A flat 12 mm wide HTD 5M belt needs a drive pulley, joined to the motor's shaft without play. Position zero is the belt's middle, plus is towards the motor.

The belt's runs lie 28.65 mm apart at the pitch line. The motor's 5 mm shaft, with a flat 2 mm from its axis, comes in from +38.5 to +14.5. A split collar with a 10 mm bore, 22 mm across and 14 mm wide, does the clamping; it may stand at any angle. On the minus side a 6001 bearing (12 x 28 x 8 mm) lies from -20 to -28. The pulley goes in sideways through a 28 mm bore.

Loads are 80 N from the belt and 0.59 Nm from the motor. The shop turns and mills, but can't generate teeth. 400 a year.

One bearing and the motor's shaft must act as a single axle, so pulley, journal and clamping nose are one piece. It is turned from 6061 toothed bar with 18 teeth, then slit and anodised. The teeth measure 27.5 mm across and pass through the 28 mm bore. Flanges would not, so the face is made 16 mm wide for the 12 mm belt.

The nose ends at +22 and has a 5.01 mm bore, which gives 7.5 mm of grip on the shaft. Two crossed slits of 0.8 mm divide it into four jaws. With four, the collar may stand at any angle. The collar presses on a land 7.5 mm long, right over the grip. Behind it the nose is thinned to 9 mm, so that the jaws spring there.

On the other side a 15 mm shoulder runs out to -20, and a 12 mm journal is pressed into the bearing.

The model, in FreeCAD:

```python
"""Tall pulley. The collar bears on the land of the nose's four jaws; the neck behind it springs, and the jaws close on the motor's shaft however the collar is turned.
Pulley and rotor then run as one shaft. The belt puts 35 N on the motor 8 mm from its face: half the allowed moment, and the allowed load on its
front bearing. The free length of the motor's shaft takes up 0.05 of offset with 5 N."""

import math
import FreeCAD as App
import Part
from FreeCAD import Vector

DRILL_POINT = 0.3  # height of a drill's point over its diameter
LEAD_IN = 0.4
BELT_PITCH = 5
BELT_LAND = 0.57
TALL_TEETH = 18
TALL_PITCH_R = TALL_TEETH * BELT_PITCH / (2 * math.pi)
GROOVE_D, GROOVE_DEPTH, TIP_R = 3.2, 2.15, 0.45  # H5M pulley groove of ISO 13050, 0.15 wider than a tooth; its root is one arc
JOURNAL_GRIP = 0.005  # journals are k5; the outer rings slide into H7 seats
BIG_BEARING = (12, 28, 8)
BIG_BEARING_Y = 20
TALL_FACE_W, BIG_SHOULDER_D, JOURNAL_END = 16, 15, 29
NOSE_D, NOSE_END, NOSE_SLIT, NOSE_LAND, NOSE_NECK_D = 10, 22, 0.8, 7.5, 9
COLLAR_Z = TALL_FACE_W / 2  # the collar stops against the pulley's side
COLLAR_W = NOSE_END - COLLAR_Z
SHAFT_D = 5


def turned(profile):
    """Revolves a profile of (diameter, z) about z."""
    points = [Vector(d / 2, 0, z) for d, z in profile]
    face = Part.Face(Part.makePolygon(points + points[:1]))
    return face.revolve(Vector(0, 0, 0), Vector(0, 0, 1), 360)


def drilled(d, depth, lead_in):
    """A drilled hole with a lead-in, down from z = 0."""
    return turned([(0, -depth - DRILL_POINT * d), (d, -depth), (d, -lead_in), (d + 2 * lead_in, 0), (0, 0)])


TALL_TIP_D = 2 * (TALL_PITCH_R - BELT_LAND)


def tooth_form(teeth, tip_d):
    tip_r = tip_d / 2
    pitch = 2 * math.pi / teeth
    groove = Vector(tip_r - GROOVE_DEPTH + GROOVE_D / 2, 0, 0)

    # centre of the tip's rounding, tangent to the tip circle and to the groove
    r = tip_r - TIP_R
    angle = math.acos((r**2 + groove.x**2 - (GROOVE_D / 2 + TIP_R)**2) / (2 * r * groove.x))
    outward = Vector(math.cos(angle), math.sin(angle), 0)
    centre = outward * r
    inward = (groove - centre).normalize()
    middle = (outward + inward).normalize()

    upper = [centre + v * TIP_R for v in (inward, middle, outward)]
    lower = [Vector(p.x, -p.y, 0) for p in reversed(upper)]
    root = Vector(tip_r - GROOVE_DEPTH, 0, 0)
    tip = Vector(tip_r * math.cos(pitch / 2), tip_r * math.sin(pitch / 2), 0)
    tip_end = Vector(tip_r * math.cos(pitch - angle), tip_r * math.sin(pitch - angle), 0)
    tooth = [
        Part.Arc(*lower).toShape(),
        Part.Arc(lower[2], root, upper[0]).toShape(),
        Part.Arc(*upper).toShape(),
        Part.Arc(upper[2], tip, tip_end).toShape(),
    ]
    edges = [e.rotated(Vector(0, 0, 0), Vector(0, 0, 1), i * 360 / teeth) for i in range(teeth) for e in tooth]
    return Part.Face(Part.Wire(edges))


def journal(d, shoulder_d, start, seat, end):
    return [(shoulder_d, start), (shoulder_d, seat), (d, seat), (d, end - LEAD_IN), (d - 2 * LEAD_IN, end), (0, end)]


def reverse(profile):
    return [(d, -z) for d, z in reversed(profile)]


SHAFT_BORE = SHAFT_D + 0.01
BIG_JOURNAL = journal(BIG_BEARING[0] + JOURNAL_GRIP, BIG_SHOULDER_D, TALL_FACE_W / 2, BIG_BEARING_Y, JOURNAL_END)
NOSE_BORE_DEPTH, NOSE_SLIT_DEPTH = COLLAR_W, COLLAR_W - 1
LAND_D, LAND_Z, NECK_Z = NOSE_D - 0.02, NOSE_END - NOSE_LAND, COLLAR_Z + 0.3
NOSE = [(LAND_D, COLLAR_Z), (LAND_D, NECK_Z), (NOSE_NECK_D, NECK_Z), (NOSE_NECK_D, LAND_Z), (LAND_D, LAND_Z),
        (LAND_D, NOSE_END - LEAD_IN), (LAND_D - 2 * LEAD_IN, NOSE_END), (0, NOSE_END)]

pulley = tooth_form(TALL_TEETH, TALL_TIP_D).extrude(Vector(0, 0, TALL_FACE_W))
pulley.translate(Vector(0, 0, -TALL_FACE_W / 2))
pulley = pulley.fuse(turned(reverse(BIG_JOURNAL) + NOSE)).removeSplitter()

pulley = pulley.cut(drilled(SHAFT_BORE, NOSE_BORE_DEPTH, LEAD_IN).translated(Vector(0, 0, NOSE_END)))
slit_z = NOSE_END - NOSE_SLIT_DEPTH
for x, y in ((NOSE_SLIT, NOSE_D), (NOSE_D, NOSE_SLIT)):
    pulley = pulley.cut(Part.makeBox(x, y, NOSE_SLIT_DEPTH, Vector(-x / 2, -y / 2, slit_z)))

result = pulley.removeSplitter()
Part.show(result)
```
